- Holds a small servo motor across a robot's forearm and sets the tension of its toothed belt.
- Datum: the motor's axis. Motor: 40 mm square, pilot 30 mm across and 2.5 mm high, four 3.4 mm holes on a 46 mm circle, flange 5 mm thick. Its screws go in from the motor's side.
- Forearm: a flat pocket, 100 x 58 mm, with four M4 threads on 78 x 32 mm round a 60 x 46 mm window. The long side runs along the belt.
- The motor must shift 2 mm either way along the belt.
- The pulley begins 13 mm above the pocket's floor, and screw heads must stay below it.
- Belt pull: 0.32 N m on a 28.6 mm pitch circle, or 22 N, plus tension.
- Enclosed and dry; 300 a year.

With 22 N of pull plus tension, this can be a simple flat plate: 3 mm S235, laser-cut and tapped, 92 x 52 mm. In the 100 mm pocket it has 4 mm free at each end, twice the travel it needs.

Four slots lie on the forearm's threads. They are 4.5 mm wide and let the plate slide 2 mm each way, with the motor already screwed on. The M4 heads end 7 mm above the pocket's floor, 6 mm below the pulley.

The middle hole is 30.4 mm, so the motor's pilot locates in it. At 2.5 mm high, the pilot stays within the plate's thickness.

The motor's M3 threads are in the plate itself, six turns deep. Screws 8 mm long pass the 5 mm flange and end flush with the far side, with no nuts near the belt. Zinc plating is enough inside a closed cover.

CAD program (CadQuery, mm):

```python
"""J5 motor plate."""

import cadquery as cq

CLEAR = {4: 4.5}
SERVO_40_PILOT, SERVO_40_PCD, SERVO_40_SCREW = 30, 46, 3
MOTOR_PLATE, MOTOR_PLATE_R, MOTOR_PLATE_T = (92, 52), 8, 3
MOTOR_PLATE_SPOTS, BELT_TAKE_UP = (78, 32), 2

motor_plate = (
    cq.Workplane("XY")
    .box(*MOTOR_PLATE, MOTOR_PLATE_T, centered=(True, True, False))
    .edges("|Z")
    .fillet(MOTOR_PLATE_R)
    .faces(">Z")
    .workplane(origin=(0, 0, MOTOR_PLATE_T))
    .hole(SERVO_40_PILOT + 0.4)
)

# the slots take up the belt
slots = (
    cq.Workplane("XY")
    .rarray(*MOTOR_PLATE_SPOTS, 2, 2)
    .slot2D(2 * BELT_TAKE_UP + CLEAR[4], CLEAR[4])
    .extrude(MOTOR_PLATE_T)
)
motor_plate = motor_plate.cut(slots)

motor_plate = (
    motor_plate.faces(">Z")
    .workplane(origin=(0, 0, MOTOR_PLATE_T))
    .polarArray(SERVO_40_PCD / 2, 45, 360, 4)
    .hole(SERVO_40_SCREW)
)

result = motor_plate
```
